The output rod of a swivel and stroke unit pushes, pulls and turns a customer's gripper arm. z = 0 is its rear end.
- Piston: two halves with 18 mm bores, together filling z = 0 to 24. The rear one is threaded M18 x 1 and clamps the front one forward.
- Drive shaft behind: a 12 mm hexagon, 17.5 mm long, which must also set the angle of the output key. A 3 mm pin crosses at z = 10.
- The guide bush and seal run on 22 mm. At full stroke the bush's front end is at z = 68.5.
- Gripper arm: 20 mm bore over the last 53 mm, a 6 x 6 x 45 mm key and an M8 end screw. The front end is at z = 306.5.
- 26.7 N m, 804 N, and 98 N sideways at z = 281.
- Unoiled air; the seals must last.
- 600 a year.

Side load decides little: 98 N × 212 mm = 20.8 N m, or 20 MPa in a 22 mm solid rod. Wear matters more, so the rod is turned from C45 bar, induction hardened, ground and hard chromed where bush and seal run.

A stub of 18 mm carries the piston. It has 8 mm of M18 x 1 thread, a relief groove, then a ground seat that centres both halves. The step up to 22 mm is the shoulder they clamp against.

The shaft's torque enters through a broached hexagon socket, 18 mm deep. At 26.7 N m its flats see about 65 MPa near the corners. The socket is in line with the output keyway, so the key's angle needs no fitting. In the relief groove only 1.4 mm of metal is left outside the hexagon's corners, which makes this the weakest place.

At the front the rod steps down to 20 mm, with a closed keyway 3.5 mm deep and an M8 thread in the end.

CAD program (CadQuery, mm):

```python
"""Piston rod."""

import math
import cadquery as cq

EDGE, LEAD = 0.3, 0.5  # broken edges, lead-in chamfers
SLIP_PLAY = 0.02
M8 = dict(d=8, pitch=1.25, core=6.8, clear=9, head=13, high=8, key=6, sink=14)
M18F = dict(d=18, pitch=1, core=17)
POINT = 140  # drills
KEY_W = 6
KEY_DEEP = 3.5
REAR_HALF_L = 16
FRONT_HALF_L = 9
PISTON_L = REAR_HALF_L + FRONT_HALF_L
DISH = 0.5
STUB_D, STUB_L, STUB_THREAD_L, STUB_RELIEF_D, STUB_RELIEF_L = M18F["d"], PISTON_L - 2 * DISH, 8, 16.6, 4
HEX_AF = 12
SOCKET_L = 18
SOCKET_PILOT = (12.2, 22)
SOCKET_MOUTH = 1
CROSS_PIN_D = 3
CROSS_PIN_Z = STUB_THREAD_L + STUB_RELIEF_L / 2
ROD_D, ROD_END_D, ROD_L, ROD_END_L = 22, 20, 306.5, 53
ROD_END_TAP = (16, 20)
ROD_KEY_L, ROD_KEY_END, KEY_PRESS = 45, 3, 0.02
ROD_KEY_Z = ROD_L - ROD_KEY_END - ROD_KEY_L / 2


def turned(section):
    """A turned piece: the closed section (r, z), revolved about z."""
    return cq.Workplane("XZ").polyline(section).close().revolve(360, (0, 0, 0), (0, 1, 0))


def point_length(d):
    """The length of a drill's point."""
    return d / 2 / math.tan(math.radians(POINT / 2))


ROD_GROUND_D, STUB_SEAT_D = ROD_D - 0.08, STUB_D - SLIP_PLAY  # the first is f7 once it is chromed
STUB_SEAT_Z = STUB_THREAD_L + STUB_RELIEF_L
ROD_SHOULDER_Z = ROD_L - ROD_END_L
ROD_SECTION = [  # M18 x 1 for the rear piston half, then the seat of both halves
    (0, 0),
    (STUB_D / 2 - LEAD, 0),
    (STUB_D / 2, LEAD),
    (STUB_D / 2, STUB_THREAD_L),
    (STUB_RELIEF_D / 2, STUB_THREAD_L),
    (STUB_RELIEF_D / 2, STUB_SEAT_Z),
    (STUB_SEAT_D / 2, STUB_SEAT_Z),
    (STUB_SEAT_D / 2, STUB_L),
    (ROD_GROUND_D / 2 - EDGE / 2, STUB_L),
    (ROD_GROUND_D / 2, STUB_L + EDGE / 2),
    (ROD_GROUND_D / 2, ROD_SHOULDER_Z - LEAD),
    (ROD_GROUND_D / 2 - LEAD, ROD_SHOULDER_Z),
    (ROD_END_D / 2, ROD_SHOULDER_Z),
    (ROD_END_D / 2, ROD_L - LEAD),
    (ROD_END_D / 2 - LEAD, ROD_L),
    (0, ROD_L),
]

pilot_d, pilot_depth = SOCKET_PILOT
socket_pilot = turned([
    (0, 0),
    (pilot_d / 2 + SOCKET_MOUTH, 0),
    (pilot_d / 2, SOCKET_MOUTH),
    (pilot_d / 2, pilot_depth),
    (0, pilot_depth + point_length(pilot_d)),
])
socket = cq.Workplane("XY").polygon(6, HEX_AF / math.cos(math.radians(30))).extrude(SOCKET_L)

# for the screw that holds the user's arm on
thread_depth, core_depth = ROD_END_TAP
end_tap = turned([
    (0, ROD_L),
    (M8["d"] / 2 + EDGE, ROD_L),
    (M8["d"] / 2, ROD_L - EDGE),
    (M8["d"] / 2, ROD_L - thread_depth),
    (M8["core"] / 2, ROD_L - thread_depth),
    (M8["core"] / 2, ROD_L - core_depth),
    (0, ROD_L - core_depth - point_length(M8["core"])),
])

keyway = (
    cq.Workplane(cq.Plane(origin=(0, ROD_END_D / 2, ROD_KEY_Z), xDir=(0, 0, 1), normal=(0, 1, 0)))
    .slot2D(ROD_KEY_L, KEY_W - KEY_PRESS)
    .extrude(-KEY_DEEP)
)
cross_pin = cq.Workplane("XZ", origin=(0, 0, CROSS_PIN_Z)).circle(CROSS_PIN_D / 2).extrude(ROD_D, both=True)

rod = (
    turned(ROD_SECTION)
    .cut(socket_pilot)
    .cut(socket)
    .cut(end_tap)
    .cut(keyway)
    .cut(cross_pin)
)

result = rod
```
